- Job: close the oil reservoir in the end of a vacuum pump's stainless motor base. It is opened once a year to change the oil felts, with a common hand tool.
- Datum: the base's end face; depths in mm below it.
- Thread in the base: M52 × 1, 6 deep, ending on a flat shoulder. The reservoir inside the shoulder is 40 across.
- Seal: 44 × 2 O-ring on that shoulder. It should stay with the cover when this is lifted off.
- A nut turning at 60,000 rpm ends 7 below the datum, on the axis.
- Feet or a cooler may be bolted to the end face, so nothing may stand proud.
- Load: one atmosphere from outside, vacuum within.
- Contact with synthetic pump oil.
- Quantity: 1,500 a year.

Yearly opening calls for a thread that does not seize, so the cover is acetal: it resists the oil and cannot gall in stainless steel. It is turned from rod. A moulding this thick would tend to sink just where it must seal.

A cover that filled the 6 mm depth would end flush, with nothing to spare: at ±0.1 on both cover and depth it could stand 0.2 mm proud and hold a cooler off the end face. So the cover is 5.7 mm long, and at the same tolerances ends 0.1 to 0.5 mm below the face. The cover's lower 1.5 mm is a spigot 44.6 mm across that stops on the shoulder. This sets the O-ring's squeeze at 25%, however hard the cover is tightened. The 44 mm ring is stretched over the spigot and stays on it.

A slot 28 mm long, 2.5 wide and 2.7 deep takes a flat blade and leaves 3 mm below. Even if the whole disc were that thin, one atmosphere would stress it by only about 7 MPa and bow it by about 0.24 mm. The spinning nut is 1 mm away.

The part in CadQuery (millimetres):

```python
"""Reservoir cover; z runs outward from the spigot's end, and the base's end face is at z = 6."""

import cadquery as cq

EDGE = 0.5  # chamfer on the disc's lower rim
GLAND = 1.5
COVER_D = 52
COVER_L = 5.7  # 0.3 short of the recess's depth, so that it never stands proud
SLOT_L = 28
SLOT_W = 2.5
SLOT_DEPTH = 2.7  # leaves 3 below
COVER_SPIGOT = 44.6  # the seal is stretched over it, and stays on

spigot = (
    cq.Workplane("XY")
    .circle(COVER_SPIGOT / 2)
    .extrude(GLAND)
    .faces("<Z")
    .edges()
    .chamfer(0.2)
)

cover = (
    cq.Workplane("XY", origin=(0, 0, GLAND))
    .circle(COVER_D / 2)
    .extrude(COVER_L - GLAND)
    .faces("<Z")
    .edges()
    .chamfer(EDGE)
    .faces(">Z")
    .edges()
    .chamfer(0.3)
    .union(spigot)
)

slot = (
    cq.Workplane("XY", origin=(0, 0, COVER_L))
    .slot2D(SLOT_L, SLOT_W)
    .extrude(-SLOT_DEPTH)
)

result = cover.cut(slot)
```
